The robot's bay of a guarded cell needs a cover on top. It lies on a frame of 36 mm aluminium profiles. Datum: x from the middle of the left rail, y from the front rail's outer edge.

- Rails along y: middles at x 0, 587 and 877. The left one is shared with the neighbouring cover, which ends 1 mm short of its middle.
- Rails along x: middles at y 18, 991 and 1,286. Their top slots take M6 nuts anywhere between the rails along y.
- The frame's outer edges are at x 895 and y 1,304.
- It must let light in and stop a thrown part of 85 g.
- Hall temperature 10 to 40 °C.
- One person must be able to lift it off.
- 40 a year.

Light and impact together point to polycarbonate; acrylic would crack. At 4 mm the sheet weighs 5.6 kg. Over the widest gap between rails, 551 mm, it sags at most 4.5 mm under its own weight.

It measures 894 x 1,304 mm: flush with the frame outside, and 1 mm short of the shared rail's middle, which leaves a 2 mm joint to the next cover.

Four screws hold it, at x 60 and 817 on the front and rear rails. Between those rails the screws are 1,268 mm apart, and over 30 °C the sheet grows 1.6 mm more than the aluminium. So the holes are 9 mm for M6 screws, which gives 3 mm of play between a pair; large washers cover them and spread the force.

A router cuts outline and holes in one pass, with no tooling for each size.

The part in CadQuery (millimetres):

```python
"""Right roof. The brief's datum lies at x = 1098, y = -36 here; z = 0 is the sheet's underside."""

import cadquery as cq

BIG, SMALL = 50, 36
PANE = 4
PANE_HOLE = 9
LENGTH = 2000
REAR_Y = 1250
END_X = LENGTH - BIG / 2
HALF = SMALL / 2
DIVIDE_X = 1098

ROOF_SCREWS = [(x, y) for x in (DIVIDE_X + 60, END_X - 60) for y in (-HALF, REAR_Y)]
x0 = DIVIDE_X + 1
x1 = END_X + HALF
y0 = -SMALL
y1 = REAR_Y + HALF

result = (
    cq.Workplane("XY")
    .moveTo((x0 + x1) / 2, (y0 + y1) / 2)
    .rect(x1 - x0, y1 - y0)
    .extrude(PANE)
    .cut(cq.Workplane("XY").pushPoints(ROOF_SCREWS).circle(PANE_HOLE / 2).extrude(PANE))
)
```
